The tail of a moving training cabin ends in a steel floor frame that needs closing across its back.

Take the centre line and the underside of the frame as datum. Two box beams end flush there, from 800 to 1,000 mm on either side and from 0 to 300 high. Steel side panels lie on their outer faces; their outsides are 1,004 from the centre line, and they reach from 0 to 400. A steel deck rests on top at 400.

Behind the part hangs a small balcony, 1,000 wide, whose apron and deck edge it supports between the beams. Count on 2 kN in the middle. People stand nearby, so nothing may cut a hand. The trainer works indoors. Two a year.

One flat plate does three jobs: it closes both beams, covers the ends of the side panels and carries the balcony. That makes it 2 x 1,004 = 2,008 mm wide and 400 high.

I cut it by laser from 4 mm S235, which welds readily to beams, panels and deck. Standing on edge, it is a deep beam. Over the 1,600 mm between the box beams, 2 kN gives 0.8 kNm. The section modulus is 4 x 400² / 6 = 107,000 mm³, so this bending gives about 7.5 MPa. The balcony's overhang also bends the plate crosswise, which a load test must show. The deck already stiffens the upper edge, so I fold no flange there.

The cut edges are broken by 0.3 mm before welding. The plate is painted together with the frame.

The model, in FreeCAD:

```python
"""End fascia, lying flat: X runs across, Y up, and Z through its thickness, away from the beams.

The origin is the middle of the face on the beams, on the centre line and 200 above the frame's underside.
"""

import FreeCAD as App
import Part
from FreeCAD import Vector

SLOT_IN = 1000
FLOOR_Z, FLOOR_T = 2580, 22
JOIST_H = 100
JOIST_TOP = FLOOR_Z - FLOOR_T
BEAM_H = 300
BEAM_TOP = JOIST_TOP - JOIST_H
BEAM_BOTTOM = BEAM_TOP - BEAM_H
FASCIA_T = 4
FASCIA_H = JOIST_TOP - BEAM_BOTTOM

width = 2 * (SLOT_IN + FASCIA_T)
thickness = FASCIA_T

result = Part.makeBox(width, FASCIA_H, thickness, Vector(-width / 2, -FASCIA_H / 2, 0))
Part.show(result)
```
